- Carries the battery and landing legs below the body of a small multirotor.
- Datum: centre of the plate, y fore and aft.
- Above: the power hub, 10 mm up on four M3 pillars at (±22.5, ±22.5). Their screws enter from below, with 5.7 mm heads.
- Below: a 170 g battery, 110 x 38 x 30 mm, lengthwise on the centre line, under a 20 mm strap.
- Two legs, 1.6 mm plates on edge, bear on the underside at x = ±24, with notches 7 mm wide and 2.5 mm deep that clear the pillar screws' heads. Each has an M3 screw at y = ±39.5 and an 8 x 1.6 mm tongue passing up at y = ±52.5.
- Landing: 45 N upwards through the legs, or sideways with 59 N at each tongue.
- Every gram counts in flight.
- 3,000 a year.

Everything here meets on one plane, so a flat plate does the job: FR4, 1.6 mm, routed by a board shop without a tool.

It measures 59 x 122 mm. That leaves about 4.5 mm of laminate outside each tongue slot, where the sideways load bears, and 3.5 mm beyond its end. The slots are 1.9 mm wide, for a 1.6 mm tongue with 0.15 mm on each side.

Between the legs' fixings the ends carry nothing, so a bay 37 mm wide and 23 mm deep is cut from each. With two 29 x 10 mm windows, this saves about 7 g.

The strap runs through two 23 x 3 mm slots at x = ±17.5. Their outer edges are 38 mm apart, so the strap has to bend out round a full-width battery, which needs a test. The battery fits between the pillar screws' heads, which are 39.3 mm apart.

The model, in build123d:

```python
"""Battery tray. Hangs on the pillars and carries the legs; the pack is strapped under it, between them."""

from build123d import *

PLATE = 1.6
PLAY = 0.15  # on each side of a plate on edge, which may be 10% over, in a slot that is routed 0.1 under
SLOT = PLATE + 2 * PLAY
M3_HOLE = 3.2
BOARD_SQUARE = 45  # standard flight board pattern: M3 on a 45 mm square
TRAY_WIDTH, TRAY_LENGTH, TRAY_CORNER_R = 59, 122, 3
TRAY_BAY = (37, 23)  # in each end, between the ears for the legs' screws and tongues
TRAY_WINDOW, TRAY_WINDOW_Y, TRAY_WINDOW_R = (29, 10), 20.5, 2
STRAP_SLOT, STRAP_X = (23, 3), 17.5  # for a 20 mm battery strap
LEG_X = 24
TONGUE_Y, TONGUE_WIDTH = 52.5, 8  # through both the tray and the power hub, which hold the leg upright between them
LEG_SCREW_Y = 39.5

with BuildPart() as tray:
    with BuildSketch() as plate:
        Rectangle(TRAY_WIDTH, TRAY_LENGTH)
        with GridLocations(0, TRAY_LENGTH, 1, 2):
            Rectangle(TRAY_BAY[0], 2 * TRAY_BAY[1], mode=Mode.SUBTRACT)
        fillet(plate.vertices(), TRAY_CORNER_R)
        with GridLocations(0, 2 * TRAY_WINDOW_Y, 1, 2):
            RectangleRounded(*TRAY_WINDOW, TRAY_WINDOW_R, mode=Mode.SUBTRACT)
        with GridLocations(2 * STRAP_X, 0, 2, 1):
            SlotOverall(*STRAP_SLOT, rotation=90, mode=Mode.SUBTRACT)
        with GridLocations(2 * LEG_X, 2 * TONGUE_Y, 2, 2):
            SlotCenterToCenter(TONGUE_WIDTH, SLOT, rotation=90, mode=Mode.SUBTRACT)
        with GridLocations(BOARD_SQUARE, BOARD_SQUARE, 2, 2):
            Circle(M3_HOLE / 2, mode=Mode.SUBTRACT)
        with GridLocations(2 * LEG_X, 2 * LEG_SCREW_Y, 2, 2):
            Circle(M3_HOLE / 2, mode=Mode.SUBTRACT)
    extrude(amount=PLATE)

result = tray.part
```
